Under the aluminium plate that carries a shaker's platform, three ball bearings ride on crank posts. This part holds one of them to the plate. Millimetres, downward from the plate's underside.

- Bearing: 26 outside, 8 wide; its inner ring is 15.1 outside. Its top 2 mm stand in a bored register of the plate, which locates it.
- Load: 70 N sideways, turning against the outer ring at up to 1,200 rpm, and 50 N when the plate tries to lift.
- The plate has three screw holes for M4 on a 34 circle; the screws come from above and reach 7 deep.
- A pulley turns round the part and below it: bore 49, web at depth 9. The part orbits in that bore at 1.5 radius.
- Air to 45 °C; the bearing must not work loose.
- 9,000 a year.

The load turns against the outer ring, so the ring must sit tight: the bore is 25.99 mm, M7. Steel keeps this fit when warm. An aluminium housing would grow by about 26 × 11 × 10⁻⁶ × 25 = 0.007 mm more than the bearing at 45 °C and lose most of the grip.

The seat is 6 mm deep, as the other 2 mm of the bearing stand in the plate. Below it a lip 1.5 mm thick, with a 22 mm hole, catches the outer ring when the plate lifts and stays clear of the inner ring.

An outside of 42 mm leaves 2 mm of steel on both sides of the M4 threads, and 2 mm to the pulley's bore all round the orbit. The total height of 7.5 mm leaves 1.5 mm above the web.

Face, outside and seat are turned in one chucking from free-cutting bar; the threads are tapped in a jig.

The part in OpenSCAD (millimetres):

```openscad
// Bearing housing.

$fn = 96;

eps = 0.01;
POST_BEARING = [10, 15.1, 26, 8];
CUP_BORE = POST_BEARING[2] - 0.01;
LEAD_IN = 0.5;
// bearing housing
CUP_D = 42;
CUP_LIP = 1.5;
CUP_HOLE = 22;
CUP_PCD = 34;
REGISTER_H = 2;
CUP_SEAT = POST_BEARING[3] - REGISTER_H;
CUP_H = CUP_SEAT + CUP_LIP;

module bolt_circle(pcd) {
    for (a = [90, 210, 330])
        rotate([0, 0, a]) translate([pcd / 2, 0, 0]) children();
}

module cup() {
    difference() {
        rotate_extrude()
            polygon([
                [CUP_HOLE / 2, -CUP_H],
                [CUP_D / 2, -CUP_H],
                [CUP_D / 2, 0],
                [CUP_BORE / 2 + LEAD_IN, 0],
                [CUP_BORE / 2, -LEAD_IN],
                [CUP_BORE / 2, -CUP_SEAT],
                [CUP_HOLE / 2, -CUP_SEAT]
            ]);
        bolt_circle(CUP_PCD)
            translate([0, 0, -CUP_H - eps])
                cylinder(r = 2, h = CUP_H + 2 * eps); // M4
    }
}

cup();
```
